- Guards a gas sensor on a rescue robot's deck against knocks, while outside air still reaches it.
- The sensor's axis is the datum. Its flange is 19 mm across and 2 mm high; its body is 14 mm across and ends 20 mm above the deck.
- The deck is 1.5 mm sheet with 3.4 mm holes 16 mm to either side of the sensor. Tapping screws 2.9 × 9.5 come up through them from below.
- Falling debris, dust and splashing water; no steady load.
- The hood must come off without disturbing the sensor.
- Yearly need: 20.

Air has to pass, stones must not. The hood is a closed cap with three slots, each 16 × 2.5 mm, through both long sides, so air can cross over the sensor from either direction. The roof is unbroken.

Slots, cavity and screw posts in one piece would need a costly mould for 20 a year, so it is printed in PA12, which is tough enough for knocks.

The cavity is 24 × 23 mm and 27.5 mm high. It clears the sensor's flange by at least 2 mm and its top by 7.5 mm. Long walls and roof are 2.5 mm thick. The ends are solid for 10 mm and take the screws in 2.3 mm holes, 10 mm deep, of which the screws use 8 mm. No screw shows outside. The top edges are rounded by 3 mm, so debris glances off.

The model, in build123d:

```python
"""Sensor hood."""

from functools import cache
from build123d import *

HOOD = (44, 28, 30)
HOOD_SCREW = 16
DOWN = (Align.CENTER, Align.CENTER, Align.MAX)
FLIP = Rot(180, 0, 0)


def bore(diameter, depth, lead_in=0):
    """A flat-bottomed hole down from each current location."""
    Cylinder(diameter / 2, depth, align=DOWN, mode=Mode.SUBTRACT)
    if lead_in:
        Cone(diameter / 2, diameter / 2 + lead_in, lead_in, align=DOWN, mode=Mode.SUBTRACT)


def under(z, places):
    return Locations([Pos(x, y, z) * FLIP for x, y in places])


@cache
def make_sensor_hood():
    with BuildPart() as hood:
        with BuildSketch():
            RectangleRounded(*HOOD[:2], 5)
        extrude(amount=HOOD[2])
        fillet(hood.edges().group_by(Axis.Z)[-1], 3)
        with BuildSketch():
            RectangleRounded(2 * HOOD_SCREW - 8, HOOD[1] - 5, 3)
        extrude(amount=HOOD[2] - 2.5, mode=Mode.SUBTRACT)
        with Locations([(0, 0, z) for z in (7, 13, 19)]):
            Box(16, HOOD[1], 2.5, mode=Mode.SUBTRACT)
        with under(0, [(s * HOOD_SCREW, 0) for s in (1, -1)]):
            bore(2.3, 10)
    return hood.part


result = make_sensor_hood()
```
